Each of a drone's four lift motors needs a seat on top of a box spar 40 mm wide. Take the rotor's axis on the spar's top face as zero. The spar's 2 mm wall has holes for four M6 bolts, coming from below, at ±45 mm along and ±12 across. Leads come up at the centre through a grommet whose flange is 29 mm across.

The motor's base is 112 mm across and has four M6 threads on an 80 mm circle, at 45° to the spar. Everything sits in a round well of 131 mm. The rotor lifts with 640 N, twists with up to 40 N m, and in wind rocks the seat twice a turn; allow 20 N m for that. Rain gets in, and the range is -20 to 50 °C. We need 160 a year.

The load reverses twice a turn, so I want a stiff seat with no weld and no bend. It is milled from 7075 bar and anodised.

The plate is 112 × 76 × 10 mm with 20 mm corners, about 120 across the corners, so it drops into the 131 mm well. A groove 40.3 wide and 1.5 deep straddles the spar. It lines the plate up and helps the bolts to hold the 40 N m twist.

The four spar bolts screw straight into the plate, where 8.5 mm of thickness remains for M6 threads. Each takes a quarter of the lift, 160 N, and 20 N m over two pairs 24 mm apart, 417 N: under 600 N in all.

The motor's screws come up from below through 6.6 mm holes. They lie 28.3 mm from the spar's middle, so a 10 mm head clears the spar's side by 3.3 mm. The 31 mm centre hole clears the grommet's flange.

CAD program (OpenSCAD, mm):

```openscad
// Motor plate, drawn upside down with its groove upward: the motor sits on z = 0, and the spar's top face is z = 8.5.

$fn = 96;

SIDES = [-1, 1];
CLEAR_6 = 6.6;  // clearance hole
BOOM_SPAR = [40, 50, 2];
MOTOR_PLATE = [112, 10];
MOTOR_GROOVE = 1.5;
MOTOR_PCD = 80;
PLATE_BOLT = [45, 12];
PLATE_TAP = 6;  // major diameter of the thread
SPAR_WAY_D = 25;

d = MOTOR_PLATE[0];
thick = MOTOR_PLATE[1];
width = 76;
corner = 20;

// Children on a bolt circle.
module ring(count, d, start = 0) {
    for (k = [0 : count - 1])
        rotate(start + 360 * k / count)
            translate([d / 2, 0])
                children();
}

module plate_pattern() {
    for (i = SIDES, j = SIDES)
        translate([i * PLATE_BOLT[0], j * PLATE_BOLT[1]])
            children();
}

module outline() {
    difference() {
        offset(r = corner)
            square([d - 2 * corner, width - 2 * corner], center = true);
        circle(SPAR_WAY_D / 2 + 3);
        ring(4, MOTOR_PCD, 45)
            circle(d = CLEAR_6);
        plate_pattern()
            circle(d = PLATE_TAP);
    }
}

difference() {
    linear_extrude(thick)
        outline();
    translate([0, 0, thick])  // it straddles the spar
        cube([2 * d, BOOM_SPAR[0] + 0.3, 2 * MOTOR_GROOVE], center = true);
}
```
